One side of a battery block shows live bus plates at up to 50.4 V between them. Cover them so that wires and foam pads can lie on top. Origin: first cell of the lowest row.

The plates reach 8.5 outside the polygon (0, 0), (207, 0), (218.5, 19.9), (264.5, 19.9), (276, 39.8), (253, 79.7), (184, 79.7), (172.5, 59.8), (11.5, 59.8), (–11.5, 19.9). One solder tab runs out above the top edge near x = 22 and stays bare.

Sense wires are soldered to the plates at (5.75, 49.8), (34.5, 39.8), (80.5, 39.8), (126.5, 39.8), (172.5, 39.8), (218.5, 39.8) and (241.5, 79.7), after the cover is on.

Plastic fences between the plates stand just above the metal and can carry the cover. A venting cell blows hot gas out through the plates, and the cover must give way. 30,000 a year.

The cover needs insulation, some resistance to heat and little stiffness, so I choose vulcanised fibre 0.3 thick, with adhesive on the back. It bridges the plates from fence to fence, yet gas from a cell can peel it off. A moulded lid would hold the gas in.

The outline is the given polygon grown by 9.5, so it overlaps the plates by 1 mm all round. The eight outer corners come out round, which suits a steel-rule die. The two inner ones stay sharp, but at 120 degrees the rule can still be bent to them. The solder tab runs out past the top edge.

Seven round windows, 9 mm across, leave room for an iron and a thin wire at each sense joint. Everything else stays closed, because taped wires and pads press on it. One flat piece covers the whole side, so no seam lies over a live plate.

CAD program (build123d, mm):

```python
"""Near paper. Covers the bus plates, but for a window at each solder joint. The first cell of the lowest row is at (68, 25)."""

from math import radians, sin
from build123d import *

SIDES = NEAR, FAR = -1, 1
PITCH = 23
CELL_X, CELL_Z, ROW_SHIFT = 68, 25, (0, -0.5, 0, 0.5, 0)
BUS_W = 17
PAPER = 0.3


def cell(row, k):
    return CELL_X + (k + ROW_SHIFT[row]) * PITCH, CELL_Z + row * PITCH * sin(radians(60))


SENSE_SPOTS = [Vector(cell(2, 0)).add(cell(3, 0)) / 2, *(Vector(cell(2, k + 0.5)) for k in range(8)), Vector(cell(1, 8)).add(cell(2, 8)) / 2,
               Vector(cell(2, 9.5)), Vector(cell(1, 10)).add(cell(2, 10)) / 2, *2 * [Vector(cell(4, 10.5))]]
CORNERS = [cell(*c) for c in ((0, 0), (0, 9), (1, 10), (1, 12), (2, 12), (4, 11), (4, 8), (3, 7), (3, 0), (1, 0))]
side = NEAR

with BuildPart() as paper:
    with BuildSketch():
        Polygon(*CORNERS, align=None)
        offset(amount=BUS_W / 2 + 1)
        with Locations(SENSE_SPOTS[side == FAR::2]):
            Circle(4.5, mode=Mode.SUBTRACT)
    extrude(amount=PAPER / 2, both=True)

result = paper.part
```
